On a motion platform, a 5 mm steel top plate rests on three ball joints. Each joint screws into a 28 mm round steel boss that is welded to the plate's underside and brings a bending moment of about 40 N m. The thin plate needs local reinforcement there.

Measure from the plate's middle, x toward the boss. The boss meets the underside at x = 228.6 and leans 12 degrees outward going down, in the x direction. The plate's edge is at x = 259.8. Two 7 mm payload holes lie at (151.6, ±87.5); M6 screws pass through them and need to stay usable. The welder has no other marks on the underside to place the boss by.

The plate is painted after welding and used indoors. 300 of these reinforcements are needed yearly, and weight matters because the whole plate is moved at speed.

Thickening the whole plate would add weight everywhere for three local moments. Instead I run a stiff piece of 8 mm S235 from the boss back to the two payload holes, where the load comes in. It weighs about 0.85 kg.

It is 84 mm wide at the boss and spreads to 204 mm at the payload holes. Those two holes are repeated at 7 mm, so the M6 screws still pass, and pins through them place the piece for welding.

The nose ends on the boss's centre line with a half-round notch of 28.8 mm. The mitred boss has a footprint 28.6 mm long, so it drops into the notch and finds its own place. The round notch doesn't set which way the boss leans, and 10 degrees of turn would carry the ball centre 3 mm sideways, so the welding jig must hold the lean in the x direction. The outer half of the boss stays free, to be welded directly to the plate. Being a flat profile with 3 mm corners, the piece is finished by laser cutting and painted along with the plate.

The part in build123d (millimetres):

```python
"""Doubler. Carries a boss's moment under the plate to two payload holes; pins in these place it, and its notch places the boss"""

from math import radians, tan
from build123d import *

BALL_R = 246  # ball centres, from the middle of the top plate
TOP_CORNER = 3
TOP_HOLE_D, TOP_HOLE_PCD = 7, 350
TOP_RISE = 82  # ball centres to the plate's underside
BOSS_LEAN = 12
BOSS_R = BALL_R - TOP_RISE * tan(radians(BOSS_LEAN))  # where the boss meets the plate
DOUBLER_T, DOUBLER_NOTCH, DOUBLER_NOSE, DOUBLER_W, DOUBLER_EAR = 8, 28.8, 84, 204, (140, 160)

side = [(BOSS_R, DOUBLER_NOSE / 2), (DOUBLER_EAR[1], DOUBLER_W / 2), (DOUBLER_EAR[0], DOUBLER_W / 2)]
with BuildPart() as doubler:
    with BuildSketch() as outline:
        Polygon(*side, *[(x, -y) for x, y in reversed(side)], align=None)
        fillet(outline.vertices(), TOP_CORNER)
        with Locations((BOSS_R, 0)):
            Circle(DOUBLER_NOTCH / 2, mode=Mode.SUBTRACT)
        with PolarLocations(TOP_HOLE_PCD / 2, 2, start_angle=-30, angular_range=120):
            Circle(TOP_HOLE_D / 2, mode=Mode.SUBTRACT)
    extrude(amount=DOUBLER_T)

result = doubler.part
```
